- Shank of a lantern burner: plugs the tank socket, carries the wick-feed shaft and returns spilt paraffin to the tank.
- Datum: burner axis, lantern seat z = 0.
- Socket: takes a 23 mm round shank, 10 mm deep.
- Shaft: 2.8 mm, along y at x = 4.4, z = 4.8, laid in from above, free to turn. It carries 8.7 mm wheels at y = ±3.
- Cover: sheet, flat from z = 6.275 to 6.625 at the rim and domed over the wheels within a 20 mm circle, to be fastened here. It has four 0.7 × 3.2 mm slots on a 22.6 mm circle, on the x and y axes.
- Wick tube: 2.9 × 14.1 mm on the burner axis, long side along y. Its shoulders stand at z = -5.65 and its foot is spread below z = -6.
- A knock on the shaft's outer end presses 29 N down on the -y bearing and lifts 20 N at the other. The shank sees 15 N in or out.
- The tank must breathe through it.
- 200,000 a year.

The socket fixes a 23 mm round, and the tube and cover fix floor and rim, so this is a plain drawn cup in 0.35 mm DC01 steel, zinc plated. Its blank is about 43 mm, 1.9 times the diameter, so I draw it in two steps.

- The bearings are two round-bottomed notches in the rim, 2.95 mm wide for 0.15 mm of play. The shaft drops in from above and the cover closes them. Under 29 N the wire bears on the sheet's edge at 29 / (2.8 × 0.35) = 30 MPa.
- Four lugs, 3 mm wide, pass the cover's slots and fold outward over it. They hold it against the shaft's lift without screws or solder.
- The floor's hole leaves the tube 0.1 mm a side, so the tube's shoulders and spread foot can clamp the floor between them.
- Two 2.5 mm holes, 6 mm either side of the axis, drain the floor and let the tank breathe.

The model, in CadQuery:

```python
"""Cup. As fitted, its lugs are folded out over the air plate, which is the cover."""

import cadquery as cq

SHEET = 0.35  # cup, air plate and tube
AXLE_X, AXLE_Z = 4.4, 4.8
BEARING_W = 2.95  # two notches in the rim, which the air plate closes
CUP_D, CUP_BOTTOM, CUP_TOP = 23, -6, AXLE_Z + BEARING_W / 2
CUP_R = 2
DRAIN_D, DRAIN_X = 2.5, 6  # either side of the tube: spilt paraffin runs back, and the tank breathes
LUGS, LUG_W, LUG_L, LUG_R = 4, 3, 2, 0.2  # on the rim; they pass the air plate and are folded out over it
PLATE_Z = CUP_TOP + SHEET
BORE_W, BORE_T, FOLD_R = 13, 2.2, 0.35
LAP = SHEET + 0.05  # the tube is folded from strip; what its lapped edges add to the width
TUBE_W, TUBE_T = BORE_W + 2 * SHEET + LAP, BORE_T + 2 * SHEET
PLAY = 0.2  # round the tube in the floor, both sides together

# The round pressing before it is trimmed: outside from the middle to the rim, and back along the inside
pressing = (
    cq.Workplane("XZ")
    .moveTo(0, CUP_BOTTOM)
    .lineTo(CUP_D / 2 - CUP_R, CUP_BOTTOM)
    .tangentArcPoint((CUP_R, CUP_R))
    .lineTo(CUP_D / 2, PLATE_Z - LUG_R)
    .tangentArcPoint((LUG_R, LUG_R))
    .lineTo(CUP_D / 2 + LUG_L - LUG_R, PLATE_Z)
    .line(0, SHEET)
    .lineTo(CUP_D / 2 + LUG_R, PLATE_Z + SHEET)
    .tangentArcPoint((-LUG_R - SHEET, -LUG_R - SHEET))
    .lineTo(CUP_D / 2 - SHEET, CUP_BOTTOM + CUP_R)
    .tangentArcPoint((SHEET - CUP_R, SHEET - CUP_R))
    .lineTo(0, CUP_BOTTOM + SHEET)
    .close()
    .revolve(360, (0, 0, 0), (0, 1, 0))
)

# All of the rim but the lugs
between_lugs = (
    cq.Workplane("XY", origin=(0, 0, CUP_TOP))
    .circle(CUP_D)
    .polarArray(CUP_D / 2, 0, 360, LUGS)
    .rect(3 * LUG_L, LUG_W)
    .extrude(2 * LUG_L)
)

notches = (
    cq.Workplane("XZ")
    .center(AXLE_X, AXLE_Z + BEARING_W / 2)
    .slot2D(2 * BEARING_W, BEARING_W, 90)
    .extrude(CUP_D, both=True)
)

# The opening that the wick tube passes in the cup's floor
tube_hole = (
    cq.Workplane("XY", origin=(0, 0, CUP_BOTTOM))
    .rect(TUBE_T + PLAY, TUBE_W + PLAY)
    .extrude(SHEET)
    .edges("|Z")
    .fillet(FOLD_R + SHEET + PLAY / 2)
)

drains = (
    cq.Workplane("XY", origin=(0, 0, CUP_BOTTOM))
    .polarArray(DRAIN_X, 0, 360, 2)
    .circle(DRAIN_D / 2)
    .extrude(SHEET)
)

result = pressing.cut(between_lugs).cut(notches).cut(tube_hole).cut(drains)
```
